Design the end cap that keeps the brush rings on a snow broom's shaft.

Datum: the end face of the shaft, 25 mm across, with an M10 thread in its centre. The stack of rings ends 6 mm inboard of that face; its plastic hubs are 120 mm across. The square tube that carries the rings ends 8 mm inboard. The cap must sit firmly on the shaft's end and touch the hubs near their rim at the same time.

It may stand out no more than 10 mm beyond the shaft, bolt excluded. Thrust from the rings stays under 100 N. The cap brushes past kerbs and sits in salt slush. 400 a year, with no money for a press die.

The two contact faces lie 6 mm apart, so a flat washer can't touch both. A dished disc can, and the dish also stiffens thin sheet. For 400 a year without a die I spin it from 2 mm DC01 over a turned former. Bare, that steel would soon rust in salt slush, so the disc is painted black after spinning; where kerbs scrape the paint off, it must be touched up.

The centre is flat out to a radius of 30 mm and rests on the shaft's end, with an 11 mm hole for the screw. From there it steps inboard by 3 mm, and again by 3 mm, to a flat rim between radius 56 and 63 mm. That rim presses on the outer few millimetres of the hubs. Two small steps with 4 mm radii form more gently than one deep one.

At 126 mm across it covers the hubs with 3 mm to spare. Only its own 2 mm stands out beyond the shaft.

CAD program (CadQuery, mm):

```python
"""Brush disc. A dished disc about the end of the shaft; z points toward the brush."""

import cadquery as cq

SHEET_T = 2
CLEAR = {3: 3.4, 4: 4.5, 5: 5.5, 6: 6.6, 8: 9, 10: 11, 12: 13}
DISC_D, DISC_RISE, DISC_R = 126, 6, 4


def outline(points):
    """A polygon with a radius as the third number of each corner."""
    corners = [p[:2] for p in points]
    sketch = cq.Sketch().polygon(corners + corners[:1])
    for x, y, r in points:
        if r:
            sketch = sketch.reset().vertices(cq.selectors.NearestToPointSelector((x, y, 0))).fillet(r)
    return sketch.reset()


def folded(points, t, r):
    """The section of a bent sheet: one face runs through the points, the metal lies to their left, r is the inside radius."""
    ways = [(cq.Vector(*b) - cq.Vector(*a)).normalized() for a, b in zip(points, points[1:])]
    near, far = [], []
    for k, p in enumerate(points):
        a, b = ways[max(k - 1, 0)], ways[min(k, len(ways) - 1)]
        q = cq.Vector(*p) + cq.Vector(-a.y - b.y, a.x + b.x) * (t / (1 + a.dot(b)))
        radii = (0, 0) if k in (0, len(ways)) else (r + t, r) if a.cross(b).z > 0 else (r, r + t)
        near.append((*p, radii[0]))
        far.append((q.x, q.y, radii[1]))
    return outline(near + far[::-1])


DISC_PROFILE = [(CLEAR[10] / 2, 0), (30, 0), (40, DISC_RISE / 2), (48, DISC_RISE / 2), (56, DISC_RISE), (DISC_D / 2, DISC_RISE)]

result = (
    cq.Workplane("XZ")
    .placeSketch(folded(DISC_PROFILE[::-1], SHEET_T, DISC_R))
    .revolve(360, (0, 0, 0), (0, 1, 0))
)
```
